Closes the rear of a small tilting camera on a drone's nose. Datum: tilt axis along x, y rearward, z up.

- Front half: ABS, bonded at y 0. Half outline corners there (x, z): (10.4, -10.4), (11.7, -4.7), (11.7, 9.7), (8.9, 13.5). Its inner floor is at z -9.3 and its inner roof at z 12.05; forward from there the roof drops 0.21 mm per mm, and the floor rises 0.05 mm per mm.
- The pivots are split at y 0: this half completes trunnions 6 mm in diameter, out to x ±15, with a 3.6 mm bore for the leads.
- Side supports: inner faces at x ±13, with 6.2 mm holes. A 1 mm O-ring round each trunnion is squeezed to 0.8 mm.
- The camera turns 90°, so everything must stay within 15.5 mm of the axis, seen from the side.
- Load: finger force when tilting.
- Number needed: 100,000 a year.

The other half is ABS, so this one is too: the two bond well and match in colour. It is an injection-moulded cup that opens toward the joint and needs no slides.

The outline starts from the front half's at y 0 and tapers to a smaller back wall at y 9. Its corners then sweep about 14 mm from the axis, inside the 15.5 mm allowed. Walls are 1.1 mm, but the roof is 1.45 mm at the joint, to match the front half's.

Half-collars end at x ±12.2 and complete the faces that squeeze the O-rings to 0.8 mm. The half-trunnions have chamfered ends, which help them into the supports. Once those are on, they also hold the two halves together at the pivots.

A plain butt joint could slip while the adhesive sets. Four ribs, two above and two below, therefore reach 1 mm into the front half, to fit closely between its floor and roof. They set the height, and the trunnions show whether the halves are in line.

The sloping roof sets the height of the upper two. Tops at z 11.95 would clear it by 0.1 mm at the joint, but 1 mm in, it is down to z 11.84, so the tips would foul it by 0.11 mm. The tops are therefore at z 11.75, which leaves 0.09 mm at the tips.

The model, in CadQuery:

```python
"""Camera back. The tilt axis lies at y -69.5, z 21.7 here."""

import math
import cadquery as cq

THICK_WALL = 1.1
RIB_DRAFT = 0.6
TILT_Y = -69.5
TILT_Z = 21.7
CAMERA_BACK_Y = -60.5
CAMERA_WAIST = ((10.4, 11.3, 2), (11.7, 17, 6), (11.7, 31.4, 1.4), (8.9, 35.2, 1.4))
CAMERA_BACK = ((9, 14, 2), (10.6, 18, 6), (10.6, 28.5, 1.4), (8.2, 31.2, 1.4))
GROOVE_DEEP = 0.35
COLLAR_D, COLLAR_X, TRUNNION_D, TRUNNION_X, TRUNNION_BORE = 16, 12.2, 6, 15, 3.6


def twin(points):
    """A half outline that runs up the +x side, closed down the -x side."""
    return [*points, *((-x, z, r) for x, z, r in reversed(points))]


def corners(points):
    """Each corner with the one before it and the one after it."""
    spots = [cq.Vector(x, z) for x, z, _ in points]
    return zip(spots, spots[-1:] + spots[:-1], spots[1:] + spots[:1], [p[2] for p in points])


def inset(points, by):
    """The same corners, with each side moved inward."""
    moved = []
    for here, back, on, radius in corners(points):
        a, b = (cq.Vector(-v.y, v.x).normalized() for v in (here - back, on - here))
        to = here + (a + b) * (by / (1 + a.dot(b)))
        moved.append((to.x, to.y, max(radius - by, 0.3)))
    return moved


def across(y, points):
    """A wire at y through corners (x, z, radius); the corners are blends for lofting."""
    path = cq.Workplane("XZ", origin=(0, y, 0))
    for k, (here, back, on, radius) in enumerate(corners(points)):
        a, b = (back - here).normalized(), (on - here).normalized()
        reach = radius / math.tan(math.acos(a.dot(b)) / 2)
        start, end = here + a * reach, here + b * reach
        path = path.lineTo(start.x, start.y) if k else path.moveTo(start.x, start.y)
        path = path.bezier([(here.x, here.y), (end.x, end.y)], includeCurrent=True)
    return path.close().val()


def skin(wires):
    return cq.Workplane(obj=cq.Solid.makeLoft(wires, True))


def roofed(points):
    """A roof 0.35 thicker than the walls, like the front half's."""
    x, z, r = points[-1]
    return [*points[:-1], (x, z - GROOVE_DEEP, r)]


def pin(x, d):
    """A cylinder on the tilt axis, from -x to x."""
    return cq.Workplane("YZ", origin=(-x, TILT_Y, TILT_Z)).circle(d / 2).extrude(2 * x)


# The shell, from the tilt axis to its end
waist = (TILT_Y + 4, inset(twin(CAMERA_WAIST), 0.12)[:4])
rows = ((TILT_Y, CAMERA_WAIST), waist, (CAMERA_BACK_Y, CAMERA_BACK))
room_rows = ((TILT_Y, CAMERA_WAIST), waist, (CAMERA_BACK_Y - THICK_WALL, CAMERA_BACK))
outer = skin([across(y, twin(p)) for y, p in rows]).faces(">Y").edges().fillet(0.5)
room = skin([across(y, inset(twin(roofed(p)), THICK_WALL)) for y, p in room_rows])

# Its halves of the collars and hollow trunnions
narrowing = 10 * math.tan(math.radians(RIB_DRAFT))
collar = pin(COLLAR_X + 1, COLLAR_D).intersect(
    cq.Workplane("XY")
    .polyline([
        (-COLLAR_X, TILT_Y),
        (COLLAR_X, TILT_Y),
        (COLLAR_X - narrowing, TILT_Y + 10),
        (-COLLAR_X + narrowing, TILT_Y + 10),
    ])
    .close()
    .extrude(40)
)
trunnion = (
    pin(TRUNNION_X, TRUNNION_D)
    .edges("%CIRCLE")
    .chamfer(0.3)
    .intersect(cq.Workplane("XY", origin=(0, TILT_Y, 0)).box(40, 5, 40, centered=(True, False, False)))
)

# Four ribs whose tips enter the front, the upper two low enough for its sloping roof
low, high = CAMERA_WAIST[0][1] + THICK_WALL + 0.1, CAMERA_WAIST[-1][1] - THICK_WALL - 0.65
rib_length = CAMERA_BACK_Y - TILT_Y
flare = 2 * rib_length * math.tan(math.radians(RIB_DRAFT))
ribs = (
    cq.Workplane("XZ", origin=(0, CAMERA_BACK_Y, 0))
    .pushPoints([(x, z) for x in (-4.6, 4.6) for z in (low - 0.4, high + 0.4)])
    .rect(1.2 + flare, 3.2 + flare)
    .extrude(rib_length, taper=RIB_DRAFT)
)
tips = (
    cq.Workplane("XZ", origin=(0, TILT_Y, 0))
    .pushPoints([(x, z) for x in (-4.6, 4.6) for z in (low + 0.6, high - 0.6)])
    .rect(1.2, 1.2)
    .extrude(1)
)

result = (
    outer.union(collar)
    .union(trunnion)
    .cut(room.cut(ribs))
    .cut(pin(TRUNNION_X + 2, TRUNNION_BORE))
    .union(tips)
)
```
